A water-driven hammer for sewers carries its cutting head on the end of a piston rod. This bearing guides the rod where it leaves the cylinder.

- Rod: hard-chromed steel, 62.96 mm across with its chrome. It slides up to 21 mm at up to 0.8 m/s, about 1,000 times a minute, and turns as well.
- Seat: a steel bore of 72 mm with a shoulder at its front end, which is the datum. The piston's stop lies 50 mm behind it. A retaining ring 1.5 mm thick must fit in between.
- Second bearing of the rod: its middle is 112 mm behind the datum at the moment of the blow.
- Worst load: a blow of 25.1 kN on the head, 157 mm off the axis.
- Lubrication: only water, strained to 0.2 mm. No grease.
- Needed: 40 a year.

The off-centre blow bends the rod with 25.1 kN × 157 mm = 3.94 kN m, and two bearings have to hold that. I use most of the room: 46 mm of length, with 4 mm left for the retaining ring. The bearings' middles are then 89 mm apart and each carries 44 kN. On 63 × 46 mm that is 15 MPa, which phosphor bronze bears in water against a chromed rod.

The bush is turned from cored bar. Its outside is 72.09 mm, for a press fit of 0.09 mm, with 1 mm chamfers to lead it in. The wall is only 4.5 mm, so pressing closes the bore. It is therefore honed to 63 mm after pressing, true with the cylinder. That leaves the rod 0.04 mm of play.

The part in build123d (millimetres):

```python
"""Front bush."""

import math
from typing import NamedTuple
from build123d import *

PRESS = 0.09
HOUSING_D = 134
PISTON_ROD_D = 63
SEAL_X = 80
SEAL_L = 8
SEAL_LIP = 3
FRONT_BUSH_X, FRONT_BUSH_L, FRONT_BUSH_D = SEAL_X + SEAL_L + SEAL_LIP, 46, 72  # its seat and that of the rod's second bearing are ground in one holding


class Round(NamedTuple):
    """A turned piece. A corner is (diameter, station) or (diameter, station, chamfer); bores start at their mouth."""

    outside: list
    front: list = ()  # the bore from the front
    rear: list = ()  # the bore from the rear
    grooves: list = ()  # (root diameter, from, to)
    galleries: list = ()  # grooves in a bore: (diameter, from, to)
    threads: list = ()  # (male, diameter, pitch, from, to)

    @property
    def x(self):
        return self.outside[0][1]

    @property
    def length(self):
        return self.outside[-1][1] - self.x


def bush(bore, outside, x, length, chamfer=0.5):
    return Round([(outside, x, chamfer), (outside, x + length, chamfer)], [(bore, x, 0.5), (bore, x + length, 0.5)])


FRONT_BUSH = bush(PISTON_ROD_D, FRONT_BUSH_D + PRESS, FRONT_BUSH_X, FRONT_BUSH_L, 1)  # honed true with the cylinder's bore once it is pressed in


def broken(corners, x, bore=False):
    """A profile as (radius, z, rounding) points, measured from station x. A negative chamfer rounds the corner; a hollow rounding is negative."""
    points = [Vector(c[0] / 2, c[1] - x) for c in corners]
    beyond = Vector(1 if bore else -1, 0)
    out = []
    for corner, before, here, after in zip(corners, [points[0] + beyond, *points], points, [*points[1:], points[-1] + beyond]):
        size = corner[2] if len(corner) > 2 else 0
        if size:
            first, second = (here + (other - here).normalized() * abs(size) for other in (before, after))
            out += [(first.X, first.Y, 0), (second.X, second.Y, math.copysign(max(-size, 0), (here - before).cross(after - here).Z))]
        else:
            out.append((here.X, here.Y, 0))
    return out


def half_section(shape):
    """What a turned piece is revolved from: its outside, less its bores and grooves."""
    with BuildSketch(Plane.XZ) as section:
        points = broken(shape.outside, shape.x)
        points = [(0, 0, 0), *points, (0, shape.length, 0), (0, 0, 0)]
        with BuildLine():
            for a, b in zip(points, points[1:]):
                RadiusArc(a[:2], b[:2], -b[2]) if b[2] else Line(a[:2], b[:2])
        make_face()
        for bore in filter(None, (shape.front, shape.rear)):
            points = [p[:2] for p in broken(bore, shape.x, bore=True)]
            points = [(0, points[0][1]), *points, (0, points[-1][1])]
            Polygon(*(points if bore is shape.front else points[::-1]), align=None, mode=Mode.SUBTRACT)
        for d, start, end in shape.grooves:
            with Locations((d / 2, start - shape.x)):
                Rectangle(HOUSING_D, end - start, align=Align.MIN, mode=Mode.SUBTRACT)
        for d, start, end in shape.galleries:
            with Locations((0, start - shape.x)):
                Rectangle(d / 2, end - start, align=Align.MIN, mode=Mode.SUBTRACT)
    return section.sketch


shape = FRONT_BUSH

with BuildPart() as piece:
    revolve(half_section(shape), Axis.Z)

result = piece.part
```
